Two air-driven bellows lie behind the calf in a knee brace. They need a cover that keeps clothing and fingers out of their folds. Datum: the calf cuff's axis at the knee, with x to the inner side, y to the rear and z up.

- Each bellows is 60 mm across. Its axis runs from (±60, 74, −18) to (±44, 79, −143).
- The cuff's radius is 65 mm + 0.055 z. The cover is held at its sides.
- A 38 mm strap lies on the cuff, its middle at z = −50 − 0.17 y, and must come out to the front on both sides.
- The knee's axis lies at y = 20. The knee bends by 105°, and a similar cover on the thigh has its lower edge slanted 51° away from the knee. The two must not meet.
- The bellows move and swell a little. Each is about 141 mm long on the straight leg, 126 as drawn and 65 in the deepest bend. Light rain. 20 a year.

A cover that gives with the bellows and sheds rain points to thin coated nylon, here 0.5 mm, cut flat and led round both bellows in one piece. It is sewn to the cuff 60° each side of the front and drawn taut like a hull, with 2.8 mm of room over the folds.

The upper edge is the critical one. With the thigh's cover slanted by 51°, a 105° bend leaves 54° for this one. I slant it by 57°, so 3° remain in the deepest bend. That is little, and the cloth may graze there.

The slant has a price: the cover alone doesn't guard the folds. Its upper edge lies 87 mm below the knee at the bellows' outer sides and about 140 mm below it at their backs. The bellows run from 18 to 143 mm, so some 70 mm of their sides and nearly all of their backs would lie bare to fingers and clothing. A smaller slant would make the two covers meet. So I ask the bellows' designer for a snug sleeve on each bellows, under the cover, of 0.5 mm coated stretch knit that gives 85%, glued round the bellows' upper end and its lower one. These ends turn with the knee, so the backs change most: from about 149 mm on the straight leg to 51 in the deepest bend. With 85 mm of free cloth between the glued ends, the sleeve stretches by 75% at the back of the straight leg, and is 34 mm too long there in the deepest bend. With 80 mm it would have to give 86%. Try one first: the folds mustn't nip the loose cloth, nor may its pull keep the knee from straightening. The hoop round each bellows' middle goes over the sleeve, so I ask for it 3 mm longer. Sleeve and hoop take 0.5 mm each of the 2.8 mm of room, and leave 1.8 for the swelling. The model below is the cover alone, and the brace mustn't be worn before the bellows have their sleeves.

The lower edge slopes from about 135 mm below the knee at the front to about 170 mm at the back, past the bellows' ends. At each front edge a window 52 mm high lets the 38 mm strap out, its slope included. It reaches back to 20 mm behind the cuff's axis.

CAD program (CadQuery, mm):

```python
"""Calf pocket."""

import math
import cadquery as cq

X = cq.Vector(1, 0, 0)
Y = cq.Vector(0, 1, 0)
Z = cq.Vector(0, 0, 1)
ORIGIN = cq.Vector(0, 0, 0)

KNEE_Z = 227
LEAN = 15  # thigh and shin off upright: the knee stands at 150 degrees
AHEAD = 20  # the cuffs' middle lies in front of the knee's axis
KNEE = cq.Location(Z * KNEE_Z)
CALF = KNEE * cq.Location(ORIGIN, X, LEAN) * cq.Location(Y * -AHEAD)
CALF_WAY, CALF_RADIUS, CALF_TAPER = -1, 65, 0.055
THIN = 0.5
CALF_STRAP_Z = -50
WELD_AT, WELD_TILT = (60, -3), 1.5  # in the yoke, ahead of its pin; the yoke's slope
MITRE, CALF_TURN = 20, 22  # each cup leans back from the weld along its cuff, and the lower one is turned in with the calf
FOLD_R = 30
CUP_LENGTH = 126
PIN_HEIGHT = 11
THIGH_SLANT, CALF_SLANT, RAIL_OUT = 21, 15, 46  # the slides' beds, off upright and behind the knee's axis
POCKET_ROOM, POCKET_EASE, POCKET_FRONT, POCKET_START, POCKET_WINDOW = 2.8, 4, 60, 8, (20, 52)  # sewn on at that angle; the strap passes under it by the window; the room takes each bellows' sleeve and hoop
POCKET_END, POCKET_SLANT = 142, 57  # length from the knee
INNER, OUTER = 1, -1
SIDES = (INNER, OUTER)


def steps(start, end, step):
    count = max(round(abs(end - start) / step), 1)
    return [start + (end - start) * k / count for k in range(count + 1)]


def running(lengths):
    """The sums of the lengths so far, from 0."""
    run = [0.0]
    for length in lengths:
        run.append(run[-1] + length)
    return run


def passed(run, at):
    """How many values of a run lie no further than that."""
    return sum(r <= at for r in run)


def moved(place, point):
    return cq.Vector(*(place * cq.Location(point)).toTuple()[0])


def rotated(vector, axis, angle):
    return moved(cq.Location(ORIGIN, axis, angle), vector)


PIN = rotated(Y * ((RAIL_OUT + PIN_HEIGHT) / math.cos(math.radians((THIGH_SLANT + CALF_SLANT) / 2))), X, (CALF_SLANT - THIGH_SLANT) / 2)
YOKE = KNEE * cq.Location(PIN, X, -WELD_TILT)


def cup_way(side):
    return rotated(rotated(Z * CALF_WAY, X, -CALF_WAY * MITRE), Z, side * CALF_TURN)


def cup_centre(side, z):
    """Where a cup's axis, from the weld to its closed end, passes that height of the calf."""
    start = cq.Vector(side * WELD_AT[0], WELD_AT[1], 0)
    yoke_in_calf = CALF.inverse * YOKE
    weld, end = (moved(yoke_in_calf, start + cup_way(side) * h) for h in (0, CUP_LENGTH))
    centre = weld + (end - weld) * ((z - weld.z) / (end.z - weld.z))
    return centre.x, centre.y


LOW, HIGH = (CALF_WAY * z for z in (-25, 125))
CENTRES = {z: [cup_centre(side, z) for side in SIDES] for z in (LOW, HIGH)}


def taut(angle, z):
    s, c = math.sin(math.radians(angle)), math.cos(math.radians(angle))
    reaches = [CALF_RADIUS + CALF_TAPER * z, *(x * s - y * c + FOLD_R + POCKET_ROOM for x, y in CENTRES[z])]
    return POCKET_EASE * math.log(sum(math.exp(r / POCKET_EASE) for r in reaches))


def hull(angle, z):
    """Cloth drawn taut round a cuff and both actuators, given by how far it reaches in each direction, at each height."""
    low, high = taut(angle, LOW), taut(angle, HIGH)
    return low + (high - low) * (z - LOW) / (HIGH - LOW)


def facing(angle, z):
    return cq.Vector(math.sin(math.radians(angle)), -math.cos(math.radians(angle)), hull(angle, z - 0.5) - hull(angle, z + 0.5)).normalized()


def spot(angle, z, lift=0):
    """The point of the hull that faces that way at that height, lifted off it."""
    s, c = math.sin(math.radians(angle)), math.cos(math.radians(angle))
    out, aside = hull(angle, z), (hull(angle + 0.05, z) - hull(angle - 0.05, z)) / math.radians(0.1)
    return cq.Vector(out * s + aside * c, aside * s - out * c, z) + facing(angle, z) * lift


def thinned(rows, step=9, turn=9):
    """As many of the rows as the edges' length and turning call for."""
    moves = [[q[k] - p[k] for k in (0, 1)] for p, q in zip(rows, rows[1:])]
    costs = [max(m.Length / step + math.degrees(n.getAngle(m)) / turn for m, n in zip(now, before)) for now, before in zip(moves, moves[:1] + moves)]
    run = running(costs)
    return [rows[k] for k in sorted({min(passed(run, s - 1e-9), len(rows) - 1) for s in steps(0, run[-1], 1)})]


def normals(rows):
    middles = [(a + b) * 0.5 for a, b in rows]
    ways = [(q - p).normalized() for p, q in zip(middles, middles[1:])]
    return [(p + q).cross(b - a).normalized() for (a, b), p, q in zip(rows, ways[:1] + ways, ways + ways[-1:])]


def rails(rows, run, lift=0):
    """The two edges through the rows, lifted off the middle surface."""
    return [cq.Edge.makeSpline([row[k] + n * lift for row, n in zip(rows, normals(rows))], parameters=run) for k in (0, 1)]


def cloth(rows, thickness):
    """The solid of one thickness through the rows, in panels that end where it has turned by 40 degrees or its curve changes."""
    ways, gaps = normals(rows), [max((c - a).Length, (d - b).Length) for (a, b), (c, d) in zip(rows, rows[1:])]
    run = running(gaps)
    turned = running(math.degrees(m.getAngle(n)) for m, n in zip(ways, ways[1:]))
    seams = sorted({0, *(passed(turned, t) for t in steps(0, turned[-1], 40)[1:-1]), *(k for k in range(1, len(gaps)) if not 0.55 < gaps[k] / gaps[k - 1] < 1.8), len(gaps)})
    edges = rails(rows, run, -thickness / 2) + rails(rows, run, thickness / 2)[::-1]
    faces = []
    for k in (0, -1):
        (a, b), n = rows[k], ways[k] * (thickness / 2)
        faces.append(cq.Face.makeFromWires(cq.Wire.makePolygon([a - n, b - n, b + n, a + n], close=True)))
    for first, last in zip(seams, seams[1:]):
        panel = [edge.trim(run[first], run[last]) for edge in edges]
        faces += [cq.Face.makeRuledSurface(a, b) for a, b in zip(panel, panel[1:] + panel[:1])]
    return cq.Solid.makeSolid(cq.Shell.makeShell(faces)).fix()


def pocket_rows():
    """From one side of a cuff round both actuators to the other. Its edge slants away from the knee, so that it doesn't meet the other limb's in the deepest bend."""
    slant, rows = math.tan(math.radians(POCKET_SLANT)), []
    for angle in steps(POCKET_FRONT, 360 - POCKET_FRONT, 0.1):
        low, high = (spot(angle, z, THIN / 2) for z in (0, CALF_WAY))
        behind, rise = low.y - AHEAD, high - low
        near = POCKET_START + POCKET_EASE * math.log(1 + math.exp((behind * slant / (1 - rise.y * slant) - POCKET_START) / POCKET_EASE))
        far = (POCKET_END + behind * math.sin(math.radians(LEAN))) / (math.cos(math.radians(LEAN)) - rise.y * math.sin(math.radians(LEAN)))
        rows.append((low + rise * near, low + rise * far)[::CALF_WAY])
    return thinned(rows)


def pocket_window(side):
    angles = [a for a in steps(POCKET_FRONT - 3, 90, 0.25) if spot(a, CALF_STRAP_Z).y < POCKET_WINDOW[0]]
    return [spot(side * a, CALF_STRAP_Z + way * POCKET_WINDOW[1] / 2, THIN / 2) for way in (1, -1) for a in angles[::way]]


result = cq.Workplane(obj=cloth(pocket_rows(), THIN))
for side in SIDES:
    corners = pocket_window(side)
    top, low, ahead = corners[len(corners) // 2 - 1:][:3]
    rear_end = cq.Plane(low, top - low, (top - low).cross(ahead - low))
    outline = [(p.x, p.y) for p in map(rear_end.toLocalCoords, corners)]
    result = result.cut(cq.Workplane(rear_end).polyline(outline).close().extrude(FOLD_R, both=True))
```
